Please design the upright for either side of a wardrobe's middle bay, one design for both; 40,000 a year.

Measure from the floor and the sides' front edge. It stands on 2 mm glides and ends at 570, where the backs are nailed on. Unbroken plinths (55 to 70, 504 to 519) and a guide rail (6 to 55) cross it, up to height 62. A rail lies across it at height 2015, back to 66; the rail's apron hangs in front, back to 4.

Boards join both faces at heights 69.5, 1750 and 2007.5. On the left face, 8 mm dowels, 10 deep, sit at 100 and 490; 174 and 532; 58 and 532. Cam bolts (11 mm thread, 5 mm hole) sit 32 inward of each. On the right face all are 16 further forward.

Rail cups at 287 have screws 10 mm deep: heights 1656 and 1688 in an outer bay, 1640 and 1672 in the middle one.

Fittings enter from both faces, 11 and 12 mm deep, so in a 15 mm board opposite holes would run into each other. The 16 mm offset between the faces leaves 8 mm of board between two dowel holes, and 15 mm is enough.

The plinths and both rails run through, so three corners are notched. Each notch has a 6 mm corner radius for the router and goes 6 to 8 mm past its neighbour, so that a square plinth or rail doesn't ride on the radius. The front edge starts at 4 mm, behind the rail's apron. Behind the rail the board rises 15 mm above the tops.

The four cup-screw pilots, 2.7 mm, go right through. Either face then offers both cup heights, and one partition fits both places.

It is MDF, sawn, then routed and bored from both faces, and painted light grey.

The model, in FreeCAD:

```python
"""Partition."""

import FreeCAD as App
import Part
from FreeCAD import Vector

DEPTH = 570
BOARD = 15
SETBACK = 4  # of tops, bottoms and partitions behind the sides
MID_Y = (SETBACK + DEPTH) / 2
GLIDE_H = 2
PLINTH_H = 60
PLINTH_FRONT = 55
PLINTH_Y = [PLINTH_FRONT + BOARD / 2, 2 * MID_Y - PLINTH_FRONT - BOARD / 2]
BOTTOM_Z = GLIDE_H + PLINTH_H + BOARD / 2  # middle of the board
TOP_FACE = 2015  # sunk between the sides to hide the running gear
TOP_Z = TOP_FACE - BOARD / 2
PARTITION_RISE, RAIL_ROOM, NOTCH_R = 15, 68, 6  # a partition's corners are notched for plinths and top rail
NOTCHES = [(PLINTH_Y[0] + BOARD / 2 + NOTCH_R, GLIDE_H + PLINTH_H), (PLINTH_Y[1] - BOARD / 2 - NOTCH_R, GLIDE_H + PLINTH_H),
           (RAIL_ROOM + NOTCH_R, TOP_FACE)]  # their inner corners (y, z)
SHELF_W = 450
SHELF_Z = 1750
PITCH, STAGGER = 32, 8  # fittings of adjoining bays miss each other in a partition
DECKS = {BOTTOM_Z: (SETBACK, 88), SHELF_Z: (DEPTH - SHELF_W, 46), TOP_Z: (SETBACK, 46)}  # front edge, dowels' inset
DOWEL_D = 8
DOWEL_FACE = 10
BOLT_THREAD = 11
SYSTEM_D = 5
PILOT_D = 2.7
TUBE_Z = [1660, 1660 - PITCH / 2, 1660]  # the middle one is lower, so that the cups' screws miss each other
CUP_SCREWS = (-4, PITCH - 4)


def bores(face, spots, d, depth):
    """Flat-bottomed holes at (y, z) in the face that looks toward +x (1) or -x (-1)."""
    return [Part.makeCylinder(d / 2, depth, Vector(face * BOARD / 2, y, z), Vector(-face, 0, 0))
            for y, z in spots]


def dowel_y(level, end):
    """The two dowels at the left (-1) or right (1) end of a bottom, shelf or top."""
    front, inset = DECKS[level]
    return [y + end * STAGGER for y in (front + inset, DEPTH - inset)]


def cam_y(level, end):
    front, rear = dowel_y(level, end)
    return [front + PITCH, rear - PITCH]


top = TOP_FACE + PARTITION_RISE
partition = Part.makeBox(BOARD, DEPTH - SETBACK, top - GLIDE_H, Vector(-BOARD / 2, SETBACK, GLIDE_H))
for (y, z), (y0, z0) in zip(NOTCHES, [(SETBACK, GLIDE_H), (DEPTH, GLIDE_H), (SETBACK, top)]):
    dy, dz = abs(y - y0), abs(z - z0)
    notch = Part.makeBox(BOARD, 2 * dy, 2 * dz, Vector(-BOARD / 2, y0 - dy, z0 - dz))
    notch = notch.makeFillet(NOTCH_R, [e for e in notch.Edges if e.BoundBox.XLength > BOARD / 2])
    partition = partition.cut(notch)

# What a bay needs in each face
for face in (1, -1):
    dowels = [(y, z) for z in DECKS for y in dowel_y(z, -face)]
    bolts = [(y, z) for z in DECKS for y in cam_y(z, -face)]
    partition = partition.cut(bores(face, dowels, DOWEL_D, DOWEL_FACE + 1)
                              + bores(face, bolts, SYSTEM_D, BOLT_THREAD + 1))

cup_screws = [(MID_Y, h + z) for h in TUBE_Z[:2] for z in CUP_SCREWS]
partition = partition.cut(bores(1, cup_screws, PILOT_D, BOARD))

result = partition
Part.show(result)
```
